- Carries one drone motor on the open frame at the arm's tip. Datum: the motor's axis, x outward along the arm.
- Frame below: x -25.5 to 25, y ±23.5, open in the middle, with M2.5 threads at (±18.5, ±18).
- Motor foot: 34 mm across and 4 mm thick, with four M3 threads on a 25 mm circle at 45 degrees to x. Windings begin 5 mm above its underside.
- The motor's shaft ends 2 mm below the foot, with a 7 mm clip on it that turns.
- The foot is notched at 0, 90, 180 and 270 degrees for cooling air; three motor leads come down at y -13.5.
- The motor's rotating bell, 46 mm across, starts 4.5 mm above the foot's underside.
- Loads: 22 N of lift and 0.5 N m about the axis.
- Dry, dusty air. 1,800 needed each year.

A flat plate bridges the open frame, and laser cutting gives all its holes in one go. I choose 2 mm 7075-T6, anodised. With M3 x 6 screws from below, that thickness leaves exactly the foot's 4 mm for thread, short of the windings.

The outline follows the frame. A 10 mm hole in the middle clears the turning clip by 1.5 mm all round. Four slots, 11 x 7.5 mm, lie under the foot's notches for air, and the leads drop through the one at y -13.5.

Across the middle, the hole and two slots leave 22 mm of width. 22 N on a 37 mm span bends it with 203 N mm; over 14.7 mm³ that is 14 MPa. The frame screws lie 25.8 mm from the axis, so the 4.5 mm heads of M2.5 cap screws clear the bell by about 0.5 mm.

The model, in build123d:

```python
"""Motor plate."""

import math
from build123d import *

M25, M3, M4 = 2.5, 3, 4
CLEAR = {M25: 2.7, M3: 3.4, M4: 4.2}
PLATE_T = 2
MOUNT_FROM = -66.5
MOUNT_TO = -25.5
MOUNT_H = 14.5
MOUNT_RIM = [(25, 8), (22, 19.5), (20, 21.5), (7, 21.5), (5, 23.5), (-5, 23.5), (-7, 21.5), (-21, 21.5), (MOUNT_TO, 15),
             (-28.5, 18), (-32.5, 18), (-36, MOUNT_H), (-56, MOUNT_H), (-59.5, 18), (-63.5, 18), (MOUNT_FROM, 15)]
MOUNT_R = 2.1
GUARD_TO = 25
NOSE_SCREWS = [(x, y) for x in (-18.5, 18.5) for y in (-18, 18)]
MOTOR_D = 46
MOTOR_PCD = 25
MOTOR_EYE, MOTOR_VENT, MOTOR_VENT_R = 10, (11, 7.5), 13.5


def polar(r, angle):
    return r * math.cos(math.radians(angle)), r * math.sin(math.radians(angle))


def halved(half):
    """An outline from its +y half, given from +x to -x."""
    return [*half, *[(x, -y) for x, y in reversed(half)]]


def outline(points, radius=0):
    with BuildSketch() as sketch:
        with BuildLine():
            clockwise = sum(a[0] * b[1] - b[0] * a[1] for a, b in zip(points, [*points[1:], points[0]])) < 0
            Polyline(*(points[::-1] if clockwise else points), close=True)
        make_face()
        if radius:
            fillet(sketch.vertices(), radius)
    return sketch.sketch


MOTOR_SCREWS = [polar(MOTOR_PCD / 2, a) for a in (45, 135, 225, 315)]


def mount_plan(start, end):
    """The mount's outline between two places along the arm."""
    with BuildSketch() as plan:
        add(outline(halved(MOUNT_RIM), MOUNT_R))
        with Locations(((start + end) / 2, 0)):
            Rectangle(end - start, 2 * MOTOR_D, mode=Mode.INTERSECT)
    return plan.sketch


with BuildPart() as plate:
    extrude(mount_plan(MOUNT_TO, GUARD_TO), PLATE_T)
    with BuildSketch():
        Circle(MOTOR_EYE / 2)
        with PolarLocations(MOTOR_VENT_R, 4):
            SlotOverall(*MOTOR_VENT, rotation=90)
        with Locations(*MOTOR_SCREWS):
            Circle(CLEAR[M3] / 2)
        with Locations(*NOSE_SCREWS):
            Circle(CLEAR[M25] / 2)
    extrude(amount=PLATE_T, mode=Mode.SUBTRACT)

result = plate.part
```
